- Closes the open end of a drone's landing skid, so that the cut carbon edge touches neither hands nor turf and dirt stays out.
- The skid is a tube 10 mm outside and 8 mm inside.
- From the tube's end, 11 mm is bare; then a foam sleeve 20 mm across begins.
- The ground lies 10 mm below the tube's axis in normal standing.
- It must stay on through knocks and dragging over grass, yet come off by hand.
- Dry weather, 0 to 40 °C.
- Needed: 4,000 a year.

A soft cap that stretches over the tube needs no glue and can be pulled off, so I mould it in TPE.

Just inside the mouth the bore is 9.4 mm across, on a 10 mm tube. That 0.6 mm of stretch, about 6%, gives the grip. The bore narrows slightly towards the closed end with its draft of about 0.7 degrees, so the grip is firmest there. A small lead-in at the mouth helps the cap start over the edge.

It is 12 mm long with a 1.5 mm end, so it covers 10.5 mm of tube and stops 0.5 mm short of the foam. It is moulded 12.6 mm outside and swells to about 13 mm on the tube, so it hangs 3.5 mm clear of level ground, and the foam takes the standing load. The tool parts at the rim. The wall is about 1.6 mm thick, and its draft lets it draw straight off the core.

The model, in CadQuery:

```python
"""Skid cap. Stretched over the skid; its closed end is on z = 0."""

import math
import cadquery as cq

DRAFT = 0.6
SKID_D = 10
RUBBER_GRIP = 0.6
SKID_CAP_D, SKID_CAP_LENGTH, SKID_CAP_END = 12.6, 12, 1.5


def tan(angle):
    return math.tan(math.radians(angle))


LEAD_IN = 0.3

bore, outer, lean = (SKID_D - RUBBER_GRIP) / 2, SKID_CAP_D / 2, SKID_CAP_LENGTH * tan(DRAFT)

# Radius and height, to be revolved about Z.
half_section = [
    (0, 0),
    (outer - 0.6, 0),
    (outer - lean, 0.5),
    (outer, SKID_CAP_LENGTH),
    (bore + LEAD_IN, SKID_CAP_LENGTH),
    (bore, SKID_CAP_LENGTH - 0.6),
    (bore - lean, SKID_CAP_END),
    (0, SKID_CAP_END),
]
cap = cq.Workplane("XZ").polyline(half_section).close().revolve(360, (0, 0), (0, 1))

result = cap
```
